A 400 kg laboratory cabinet rolls on four swivel castors, and at each corner something must pass the castor's load into a thin-walled frame. From the castor's swivel axis, the corner post, a 75 mm square tube with 2 mm walls, reaches 28 mm inward and 47 mm outward along the cabinet, and 7 mm inward and 68 mm outward across it; a 3 mm floor and the frame's rails lie beside it, all level underneath, and nothing may stand out past the post's outer faces. The castor's plate is 90 mm square, with four M8 bolts on a 70 mm square that reach 9 mm beyond it; on uneven ground two castors may carry everything, 2 kN each, with the wheel 51 mm off the axis, and 160 of these parts are needed a year.

Neither the post's wall nor the floor can hold the castor's bolts: 3 mm of steel gives an M8 thread only 2.4 turns. So a plate goes between, 92 x 100 x 10 mm, in S235 because it is welded to the frame.

The off-centre wheel tips the castor with 2000 x 51 = 102 N m. Over the 70 mm between bolts that is at most 1.5 kN, or 0.7 kN for each bolt of a pair. The bolts' 9 mm engage seven turns, and the last millimetre of plate keeps their ends from pressing on the frame.

The plate covers the whole castor plate. It also lies under 74 x 57 mm of the post as well as under the floor, so the load goes mainly up the post and does not dish the floor. It stays inside the post's outer faces.

The outline is laser cut with 5 mm corners. The four holes are drilled and tapped, and masked when the welded frame is powder coated.

The model, in FreeCAD:

```python
"""Castor pad."""

import FreeCAD as App
import Part
from FreeCAD import Vector

PAD_T = 10
CASTOR_HOLES = (70, 70)
BOTH = (-1, 1)


def corners(x, y):
    return [(i * x / 2, j * y / 2) for i in BOTH for j in BOTH]


def block(x0, x1, y0, y1, z0, z1, r=0):
    box = Part.makeBox(x1 - x0, y1 - y0, z1 - z0, Vector(x0, y0, z0))
    if r:
        upright = [e for e in box.Edges if abs(e.CenterOfMass.z - (z0 + z1) / 2) < 1e-6]
        box = box.makeFillet(r, upright)
    return box


def rod(d, z0, z1, x=0, y=0):
    return Part.makeCylinder(d / 2, z1 - z0, Vector(x, y, z0))


def make_castor_pad():
    pad = block(-46, 46, -50, 50, 0, PAD_T, 5)
    return pad.cut([rod(8, 0, PAD_T, x, y) for x, y in corners(*CASTOR_HOLES)])


result = make_castor_pad()
Part.show(result)
```
